Rear half of a humanoid's chest shell, 100 a year. Heights count from the underside of the chest's base plate, y runs backward from the shoulder axis. The shell meets the front half at y = 0. It is screwed to M3 threads in the base at x = ±70, y = 20 mm, and in a top plate at height 225 mm, x = ±36, y = 18 mm. It must leave room for an 84 mm shoulder drive on each side at 175 mm, a 44 mm neck, 25 mm lifting eyes at x = ±60 and a 132 mm waist collar below. Behind sits a battery at heights of 8 to 142 mm, 132 mm wide, or 156 mm over its ears at heights of 22 to 38 and 112 to 128 mm, and reaching back to y = 90, with knobs to 102. It is changed from the rear, often by hurried crews, through a screwed hatch. At the top go a stop button (22 mm hole, 40 mm head, 32 mm deep) and a 16 mm start button.

The shell is printed in PA12 powder. It is a large curved piece with openings on every side, and at 100 a year no mould would pay for itself. The wall is 3 mm, and the back swells to y = 106 so that the battery's knobs fit inside.

The battery opening is 162 mm wide and 184 mm high, so the 156 mm ears pass straight out. Its hatch will be opened far more often than anything else. Threads cut in nylon would wear out, so four thick lugs at the sides of the opening, clear of the ears' way, take M3 heat-set inserts.

The stop button needs a flat seat, and at its place the shell's flat top runs out. A round pod, 52 mm across, gives it one and lifts it 19 mm, where a palm finds it from behind. The start button sits lower on the other side, so the two are hard to confuse.

Foot posts take the lower screws from below, and the upper ones go down into the top plate. The openings leave 0.5 mm round the neck and 1 mm round the drives and eyes.

The model, in FreeCAD:

```python
"""Chest back. With the pod of the stop button, the start button's hole and the opening through which the battery is changed.
The underside of the chest's base plate lies at Z = 205."""

import math
import FreeCAD as App
import Part
from FreeCAD import Vector

CLEARANCE = {2: 2.4, 2.5: 2.9, 3: 3.4, 4: 4.5, 5: 5.5, 6: 6.6, 8: 9, 10: 10.5, 12: 12.5}
COUNTERBORE = {2: 4.3, 2.5: 5.1, 3: 6.2, 4: 7.6, 5: 9.4}
COVER_GAP = 0.3
M_D, M_LENGTH = 84, 54  # housing of the shoulder's joint actuator
SHOULDER_Z = 380
COLUMN_TOP = 205
COLLAR_D = 132
SIDE_X = 76
SIDE_TOP = 425
TOP_T = 5
SHOULDER_SEAT = 1
HATCH_W, HATCH_Z, HATCH_LUG_Y = 162, (211, 395), 91
HATCH_SCREWS = [(x, z) for x in (-74.5, 74.5) for z in (280, 370)]
EYE_X = 60
EYE_BASE = (25, 9)
SHELL_TOP_SCREWS, SHELL_FOOT_SCREWS, SHELL_FOOT_GRIP = (36, 18), (70, 20), 6.5
CHEST = [(196, 86, -74, 90, 3.5), (212, 99, -81, 101, 4), (240, 106, -85, 105, 4), (310, 109, -87, 106, 4), (385, 113, -85, 102, 4), (410, 109, -75, 95, 4), (433, 95, -56, 82, 4)]
SHELL_WALL = 3
STOP_AT, STOP_POD_D, STOP_Z = (30, 62), 52, 452
NECK_D = 44
X, Y, Z = Vector(1, 0, 0), Vector(0, 1, 0), Vector(0, 0, 1)


def drills(places, d, depth, way=-Z):
    return [Part.makeCylinder(d / 2, depth, place, way) for place in places]


def oval(z, half, front, back, n):
    """A closed curve at height z: an ellipse for n = 2, squarer as n grows."""
    turns = [k * math.pi / 400 for k in range(801)]
    power = lambda v: math.copysign(abs(round(v, 12)) ** (2 / n), v)
    fine = [Vector(half * power(math.sin(t)), (front + back) / 2 + (back - front) / 2 * power(math.cos(t)), z) for t in turns]
    run = [0.0]
    for a, b in zip(fine, fine[1:]):
        run.append(run[-1] + (b - a).Length)
    points, i = [], 0
    for k in range(32):
        s = run[-1] * k / 32
        while run[i + 1] <= s:
            i += 1
        points.append(fine[i] + (fine[i + 1] - fine[i]) * ((s - run[i]) / (run[i + 1] - run[i])))
    curve = Part.BSplineCurve()
    curve.interpolate(Points=points, PeriodicFlag=True, Parameters=[float(k) for k in range(33)])
    return Part.Wire([curve.toShape()])


def even(rows, count=16):
    """Rows at even steps, on curves that pass through the given ones without overshoot."""
    steps = [math.hypot(b[0] - a[0], max(abs(v - u) for u, v in zip(a[1:4], b[1:4]))) for a, b in zip(rows, rows[1:])]
    rates = [[(v - u) / h for u, v in zip(a, b)] for a, b, h in zip(rows, rows[1:], steps)]
    slopes = [rates[0], *([2 * p * q / (p + q) if p * q > 0 else 0 for p, q in zip(a, b)] for a, b in zip(rates, rates[1:])), rates[-1]]
    out = []
    for i in range(count):
        s, k = i * sum(steps) / (count - 1), 0
        while k < len(steps) - 1 and s > steps[k]:
            s, k = s - steps[k], k + 1
        t, h = s / steps[k], steps[k]
        out.append([(1 + 2 * t) * (1 - t) ** 2 * a + t * (1 - t) ** 2 * h * p + t * t * (3 - 2 * t) * b + t * t * (t - 1) * h * q
                    for a, b, p, q in zip(rows[k], rows[k + 1], slopes[k], slopes[k + 1])])
    return out


def sculpted(rows, wall=0.0):
    """A smooth solid along Z through rows of (z, half width, front, back, fullness); with wall, the room inside it."""
    rows, wires = even(rows), []
    for k, (z, *sizes, n) in enumerate(rows):
        a, b = rows[max(k - 1, 0)], rows[min(k + 1, len(rows) - 1)]
        inward = [way * wall * math.hypot(1, (b[i] - a[i]) / (b[0] - a[0])) for i, way in ((1, -1), (2, 1), (3, -1))]
        wires.append(oval(z, *(size + step for size, step in zip(sizes, inward)), n))
    return Part.makeLoft(wires, True, False, False, 8)


def slab(z0, z1, size=600):
    return Part.makeBox(size, size, z1 - z0, Vector(-size / 2, -size / 2, z0))


FRAME_TOP = SIDE_TOP + TOP_T


def four(x, y, z=0):
    return [Vector(i * x, j * y, z) for j in (-1, 1) for i in (-1, 1)]


def chest_hull():
    """The chest's skin, with openings for waist, shoulders, neck and lifting eyes."""
    bottom, top = CHEST[0][0], CHEST[-1][0]
    hull = sculpted(CHEST).cut(sculpted(CHEST, SHELL_WALL).common(slab(bottom + SHELL_WALL, FRAME_TOP)))
    hull = hull.fuse(drills(four(*SHELL_FOOT_SCREWS, bottom + 1), 10, COLUMN_TOP - bottom - 1, Z))
    openings = drills([Vector(0, 0, COLUMN_TOP)], COLLAR_D + 1, 20)
    for side in (-1, 1):
        openings += drills([Vector(side * (SIDE_X - SHOULDER_SEAT), 0, SHOULDER_Z)], M_D + 2, M_LENGTH, X * side)
    openings += drills([Vector(0, 0, top)], NECK_D + 1, SHELL_WALL)
    openings += drills([Vector(side * EYE_X, 0, top) for side in (-1, 1)], EYE_BASE[0] + 2, SHELL_WALL)
    openings += drills(four(*SHELL_TOP_SCREWS, top), CLEARANCE[3], SHELL_WALL)
    hull = hull.cut(openings)
    seats = four(*SHELL_FOOT_SCREWS, COLUMN_TOP - SHELL_FOOT_GRIP)
    hull = hull.cut(drills(seats, CLEARANCE[3], SHELL_FOOT_GRIP, Z))
    return hull.cut(drills(seats, COUNTERBORE[3], 5))


top = CHEST[-1][0]
START_BUTTON = Vector(-STOP_AT[0], STOP_AT[1], top)

hatch = Part.makeBox(HATCH_W, 40, HATCH_Z[1] - HATCH_Z[0], Vector(-HATCH_W / 2, 80, HATCH_Z[0]))
hatch = hatch.makeFillet(10, [e for e in hatch.Edges if e.BoundBox.YLength > 39])

room = sculpted(CHEST, SHELL_WALL / 2)
lugs = [Part.makeBox(40, 8, 12, Vector(x + math.copysign(15, x) - 20, HATCH_LUG_Y - 8, z - 6)).common(room) for x, z in HATCH_SCREWS]

# the pod's front half ends within the shell's top wall, clear of the frame
pod = Part.makeCylinder(STOP_POD_D / 2, STOP_Z - top + 16, Vector(*STOP_AT, top - 16))
pod = pod.makeFillet(5, [e for e in pod.Edges if e.CenterOfMass.z > STOP_Z - 0.01])
pod = pod.cut(Part.makeBox(2 * SIDE_X, 2 * STOP_AT[1], 14 + SHELL_WALL / 2, Vector(-SIDE_X, -STOP_AT[1], FRAME_TOP - 14)))

shell = chest_hull().common(Part.makeBox(600, 300, 600, Vector(-300, COVER_GAP, 0)))
shell = shell.fuse(pod)
shell = shell.cut(drills([Vector(*STOP_AT, STOP_Z - SHELL_WALL)], STOP_POD_D - 2 * SHELL_WALL, STOP_Z - top + 13))
shell = shell.cut(drills([Vector(*STOP_AT, STOP_Z)], 22.3, SHELL_WALL))
shell = shell.cut(drills([START_BUTTON], 16.2, SHELL_WALL + 1))
shell = shell.cut(hatch)
shell = shell.fuse(lugs)
shell = shell.cut(drills([Vector(x, HATCH_LUG_Y, z) for x, z in HATCH_SCREWS], 4, 8, -Y))  # for M3 heat-set inserts

result = shell
Part.show(result)
```
